Needed: 80,000 a year, for the fingertips of an air-driven therapy glove. The part closes the far end of a bellows and passes its force to a cloth strip on the finger's back.

Take the bellows axis at the end of the last fold as datum, positive toward the fingertip.

- Bellows neck: 12.1 mm inside, 0.7 mm wall, 3 mm long, held by a crimped ring 15.6 mm across at 0.5 to 1.5 mm. Leave 3 mm round the ring for the jaws.
- Strip: 2 mm cloth, its face 15 mm under the axis, flat from -13.8 to +16 mm.
- In the strip's underside: a disc 1 mm thick, sunk flush into the cloth's foam, with two 3 mm holes countersunk to 5 mm, 7 mm apart in line with the finger, midpoint at -1 mm.
- Force along the axis: 23 N outward, 12.5 N inward, in every cycle.
- With the finger straight the folds are 41.6 mm long and must close no further. The opposite stop reaches in 19 mm. Closed roots leave a 10 mm bore.
- Airtight at 110 kPa.

The 23 N at 15 mm height try to tip the part toward the fingertip, so the foot decides the shape. It runs from -9 to +13 mm, 22 mm long, and stays on the strip's flat. The heel props the part while the two studs, behind it, hold the foot down. They are staked flush under the single layer of cloth.

PP is moulded in one piece: it can be staked and bears repeated bending. A post 12 mm wide and 3.5 thick carries the end cap, with a 3 mm web as gusset on both sides. Small rounds in the web's inside corners, 0.4 and 1.5 mm, ease the notches under the neck. With its corner 10.8 mm under the axis, where the jaws' room ends, the larger one would leave them only 1.95 of their 3 mm at the ring's edge next to the web. So the corner lies 1.2 mm lower, at 12 mm: the round rises 1.19 mm from there and leaves the jaws 3.01 mm.

The cap's end wall is 1.6 mm thick and closes the air path. From the 12.2 mm barbed spigot, crossed blades reach 22.6 mm into the folds and meet the other stop's 19 mm at straight. They narrow to 5.5 mm at the tip, so the roots can curve past them.

CAD program (CadQuery, mm):

```python
"""Tip saddle."""

import math
import cadquery as cq

NECK_D = 13.5
NECK_L = 3
SKIN = 0.7
SPIGOT_D, SPIGOT_BORE, LEAD_IN = NECK_D - 2 * SKIN + 0.1, 9.4, 0.5
SPIGOT_BARB_D, SPIGOT_NOSE = SPIGOT_D + 0.4, 2
RING_D = 15.6
RING_W = 1
RING_GAP = 0.5
SLEEVE_D, CAP_L, END_WALL = 13, 6.5, 1.6  # an inlet and a tip stand so far out of the folds
STOP_T = (1.2, 1.8)  # thickness of the blades at tip and root
STOP_TIP, STOP_SHANK, STOP_W, STOP_ROOT = 5.5, 8.5, 10, 11.5  # width at the tip, which the roots of a bent section pass, under the first closed root, at the spigot's nose and in its wall
STAND = 15  # from the chain's axis to the cloth
WEB_T, JAW_ROOM = 3, 3  # a ring stops on the edge of the web, which leaves this much room round it for the crimping jaws
FOOT_W, FOOT_T, FOOT_R = 16, 1.5, 2
TIP_FOOT = (9, 13, -1)
POST_W, POST_TOE_H = 12, 2.5  # an inlet and a tip bear the whole thrust on a post, whose toe runs along the foot, so high over the cloth
NOTCH_R = (0.4, 1.5)  # the rounds in their web, under neck and ring
NOTCH_RISE = 1.2  # the larger round rises so far up the web's edge; its corner lies so much lower, clear of the jaws
STUD_D = 2.8
STUD_PITCH = 7
STUD_HEAD = (5, 0.7)
DRAFT = 1
CLOTH = 2


def taper(length):
    """What a diameter loses by its draft."""
    return 2 * length * math.tan(math.radians(DRAFT))


def stop(length, floor):
    """Two crossed blades with round edges. They stand in a spigot's bore from x = floor, and reach that length into the folds."""
    thin, thick = STOP_T
    sections = (
        (-length, STOP_TIP - 2 * LEAD_IN),
        (2 * LEAD_IN - length, STOP_TIP),
        (-SPIGOT_NOSE - 2 * LEAD_IN, STOP_SHANK),
        (-SPIGOT_NOSE, STOP_W),
        (floor, STOP_ROOT),
    )
    blades = []
    for turn in (-45, 45):
        wires = [
            cq.Workplane("YZ", origin=(x, 0, 0))
            .slot2D(width, thin + (thick - thin) * (x + length) / (floor + length), turn)
            .val()
            for x, width in sections
        ]
        blades.append(cq.Workplane(obj=cq.Solid.makeLoft(wires, True)))
    return blades[0].union(blades[1])


stop_length = 22.6  # how far the stop reaches into the folds
toe, heel, middle = TIP_FOOT
floor, back, sole = CAP_L - END_WALL, CAP_L - LEAD_IN, FOOT_T / 2 - STAND

# the barbed spigot that a neck is slipped over, and the closed sleeve behind it, as (x, diameter)
profile = [
    (-SPIGOT_NOSE, SPIGOT_D - 2 * LEAD_IN),
    (0, SPIGOT_BARB_D),
    (0, SPIGOT_D),
    (NECK_L, SPIGOT_D),
    (NECK_L, SLEEVE_D),
    (back, SLEEVE_D),
    (CAP_L, SLEEVE_D - 2 * LEAD_IN),
    (CAP_L + taper(SLEEVE_D) / 2, 0),
    (floor, 0),
    (floor, SPIGOT_BORE - taper(floor)),
    (-SPIGOT_NOSE, SPIGOT_BORE),
]
sleeve = (
    cq.Workplane("XY")
    .polyline([(x, d / 2) for x, d in profile])
    .close()
    .revolve(360, (0, 0, 0), (1, 0, 0))
)

# the edge of the web, from the sleeve down: it reaches under the neck to the ring
under, ring_end = -(NECK_D + RING_D) / 4, RING_GAP + RING_W
ring_stop = [
    (NECK_L, 1 - SLEEVE_D / 2),
    (NECK_L, under),
    (ring_end, under),
    (ring_end, -RING_D / 2 - JAW_ROOM - NOTCH_RISE),
]
web = (
    cq.Workplane("XZ", origin=(0, WEB_T / 2, 0))
    .polyline([*ring_stop, (1 - toe, sole), (heel - 1, sole), (CAP_L, 1 - SLEEVE_D / 2)])
    .close()
    .extrude(WEB_T)
)
for (x, z), radius in zip(ring_stop[1::2], NOTCH_R):
    web = web.edges(cq.selectors.NearestToPointSelector((x, 0, z))).fillet(radius)

# half the foot, drafted from the middle plane, and its mirror image
foot = (
    cq.Workplane("XZ", origin=(0, 0, -STAND))
    .moveTo(-toe, 0)
    .rect(toe + heel, FOOT_T, centered=False)
    .extrude(FOOT_W / 2, taper=DRAFT / 2)
    .faces("<Y")
    .edges("|Z")
    .fillet(FOOT_R)
    .mirror("XZ", union=True)
)

# a stud from the sole down through the cloth, with its flush head
head_d, head_h = STUD_HEAD
stud = (
    cq.Workplane("XZ")
    .polyline([
        (0, FOOT_T / 2),
        (STUD_D / 2, FOOT_T / 2),
        (STUD_D / 2, head_h - CLOTH),
        (head_d / 2, -CLOTH),
        (0, -CLOTH),
    ])
    .close()
    .revolve(360, (0, 0, 0), (0, 1, 0))
)

# the post and its toe
post_l, toe_l = CAP_L - NECK_L, CAP_L + toe - FOOT_R
post = (
    cq.Workplane("XZ", origin=(CAP_L, 0, sole))
    .moveTo(-post_l, 0)
    .rect(post_l, -sole, centered=False)
    .extrude(POST_W / 2, taper=DRAFT)
)
post_toe = (
    cq.Workplane("XZ", origin=(CAP_L, 0, sole))
    .moveTo(-toe_l, 0)
    .rect(toe_l, POST_TOE_H - FOOT_T / 2, centered=False)
    .extrude(POST_W / 2, taper=DRAFT)
)
post = post.union(post_toe).mirror("XZ", union=True)
bore = cq.Workplane("YZ").circle((SPIGOT_D - END_WALL) / 2).extrude(CAP_L)

saddle = foot.union(web).union(sleeve).union(stop(stop_length, floor + LEAD_IN))
for x in (middle - STUD_PITCH / 2, middle + STUD_PITCH / 2):
    saddle = saddle.union(stud.translate((x, 0, -STAND)))

result = post.cut(bore).union(saddle)
```
